Design the crosspiece that joins the two padded arms of a calf machine to its lever. Each arm has to lean with the slope of the user's shoulder.

Datum: the middle of the crosspiece, on its centre line.

- Two 6 mm plates of the lever hold it, 59 to 65 mm either side of the datum. Each offers a ledge 45 mm long underneath and an edge 51 mm high behind, for welding.
- The arms are 50 mm square tubes. They are welded to the front, 163 mm from the datum along each half, and splay outwards by 4°.
- Each half, with its arm, slopes down by 11° towards the outside.
- Each arm brings 700 N upwards, 264 mm ahead of the crosspiece's centre line.
- Each arm also has a handle. A user who hangs on both pulls each down with 670 N, below the crosspiece and 296 mm to the side of the datum.
- Open ends must take a push-in plug.

It is used indoors and wiped daily. 300 a year.

The arms twist this piece more than they bend it: 700 N × 264 mm = 185 Nm in each half. A closed section suits that, and 50 mm square tube also fits the ledge and rear edge of the plates. With a 2.5 mm wall, the twist gives 16 MPa of shear. Bending outside the plates, 700 N × 114 mm, adds about 12 MPa. A user who hangs on the handles bends it more, with 670 N × 231 mm = 155 Nm at the plates. That gives about 23 MPa, with little twist. The corner at the welds sees more than these nominal values and needs a fatigue test.

Both slopes come from a single 22° bend in the middle, instead of a mitre and a weld at the most visible place. The 250 mm radius is five times the tube's width. The bend ends 49 mm from the middle, so the tube is already straight where the plates hold it.

Each half is 224 mm long. That carries the tube 36 mm past the arm's outer side and leaves room for a plug. Mild steel is enough, powder coated after welding.

The model, in CadQuery:

```python
"""Yoke: the crosspiece, with y up and z to the front.

The origin is where the straight centre lines of both halves would meet,
4.7 mm above the brief's datum, which lies on the bent centre line.
"""

import math

import cadquery as cq

TUBE = 50
CORNER = 5
WALL = 2.5
YOKE_LEG = 224
YOKE_ROLL = 11
YOKE_BEND = 250


def leg_point(side, distance):
    """Point on the left (-1) or right (1) leg, measured from the apex."""
    roll = math.radians(YOKE_ROLL)
    return (side * distance * math.cos(roll), -distance * math.sin(roll))


def rounded_square(size, radius):
    return cq.Sketch().rect(size, size).vertices().fillet(radius)


YOKE_ENDS = [leg_point(s, YOKE_LEG) for s in (-1, 1)]

bend_length = YOKE_BEND * math.tan(math.radians(YOKE_ROLL))
bend_top = YOKE_BEND - YOKE_BEND / math.cos(math.radians(YOKE_ROLL))

path = (
    cq.Workplane("XY")
    .moveTo(*YOKE_ENDS[0])
    .lineTo(*leg_point(-1, bend_length))
    .threePointArc((0, bend_top), leg_point(1, bend_length))
    .lineTo(*YOKE_ENDS[1])
    .wire()
)

x, y = YOKE_ENDS[0]
end_plane = cq.Plane(origin=(x, y, 0), xDir=(0, 0, 1), normal=(-x, -y, 0))

outer = cq.Workplane(end_plane).placeSketch(rounded_square(TUBE, CORNER)).sweep(path)
bore = (
    cq.Workplane(end_plane)
    .placeSketch(rounded_square(TUBE - 2 * WALL, CORNER - WALL))
    .sweep(path)
)

result = outer.cut(bore)
```
